Tools on a small robot arm bolt to a turning flange with four M4 threads on a 30 mm circle, its face 11.3 mm ahead of the back of a taper roller bearing, which is the datum. The bearing's inner ring has a 17 mm bore and reaches 12 mm rearward; a fixed cap with a 35 mm opening ends 3 mm ahead of the datum. A 6 mm gearbox shaft with a 0.5 mm flat comes through the middle to 11 mm ahead of it, has an M3 thread in its end and gives up to 2.1 N m; once a turn something must also trip a switch lever, whose tip ends 6 mm ahead and lies 32.5 to 36.5 mm from the axis. The load is 1.9 kg, mostly 114 mm beyond the face, and five flanges are made a year.

Bearing journal, neck and disc share one axis, so I turn them in one piece from 6061. The journal is pressed into the inner ring. A 22 mm neck bears on the ring's back and carries the 40 mm disc through the cap's opening, with 0.5 mm between disc and cap.

The disc is 7.8 mm thick, which gives the tool's M4 screws nearly two diameters of thread. The load tilts it with only about 2 N m.

One radial M4 thread through the disc's middle, between the tool's holes, does two jobs. A 30 mm screw in it bears on the shaft's flat and carries the torque, and its head, standing out at 32.5 mm, trips the switch.

The face lies 0.3 mm beyond the shaft's end. A washer and screw in that end therefore press on the flange, not on the shaft, and draw the bearing up.

CAD program (FreeCAD, mm):

```python
"""Tool flange. z runs forward along its axis; the back of the bearing, the datum, lies at z = 25."""

import math
import FreeCAD as App
import Part
from FreeCAD import Vector

UP = Vector(0, 0, 1)
SOUTH = Vector(0, -1, 0)
LEAD_IN = 0.5  # chamfer on seats, spigots and shaft ends
JOURNAL = 0.02  # on a journal that a bearing's inner ring is pressed on


def polar(r, angle, x=0, y=0):
    return x + r * math.cos(math.radians(angle)), y + r * math.sin(math.radians(angle))


def ring(d, count, z, start=45, x=0, y=0):
    return [Vector(*polar(d / 2, start + 360 * k / count, x, y), z) for k in range(count)]


FLANGE_Z = 36.3
J6_SHAFT = 6
SHAFT_FLAT = 0.5
J6_BORE, J6_WIDTH = 17, 13.25
J6_CONE = 25
J6_SEAT_Z = J6_CONE - J6_WIDTH
FLANGE_D, FLANGE_T, FLANGE_NECK = 40, 7.8, 22
STRIKER_D, STRIKER_L = 4, 30
J6_STRIKER = Vector(0, SHAFT_FLAT - J6_SHAFT / 2 - STRIKER_L, FLANGE_Z - FLANGE_T / 2)
TOOL_SCREW_D = 4
TOOL_SCREWS = ring(30, 4, FLANGE_Z)


def turned(*points, lead=LEAD_IN):
    """The half section through points (diameter, z), its square outer corners chamfered."""
    p = [Vector(d / 2, 0, z) for d, z in points]
    sense = math.copysign(1, sum(a.cross(b).y for a, b in zip(p, p[1:] + p[:1])))
    outline = []
    for a, b, c in zip(p[-1:] + p, p, p[1:] + p[:1]):
        back, on = (a - b).normalize(), (c - b).normalize()
        outer = b.x > 0 and sense * on.cross(back).y > 0.99 and min((a - b).Length, (c - b).Length) > 2.3 * lead > 0
        outline += [b + back * lead, b + on * lead] if outer else [b]
    return Part.Face(Part.makePolygon(outline + outline[:1]))


low, disc, d = J6_SEAT_Z + 1, FLANGE_Z - FLANGE_T, J6_BORE + JOURNAL
section = turned((J6_SHAFT, low), (d, low), (d, J6_CONE), (FLANGE_NECK, J6_CONE), (FLANGE_NECK, disc), (FLANGE_D, disc), (FLANGE_D, FLANGE_Z), (J6_SHAFT, FLANGE_Z))
flange = section.revolve(Vector(0, 0, 0), UP, 360)
holes = [Part.makeCylinder(TOOL_SCREW_D / 2, FLANGE_T, p, -UP) for p in TOOL_SCREWS]
holes.append(Part.makeCylinder(STRIKER_D / 2, STRIKER_L + 0.5, J6_STRIKER, -SOUTH))
flange = flange.cut(holes)

result = flange
Part.show(result)
```
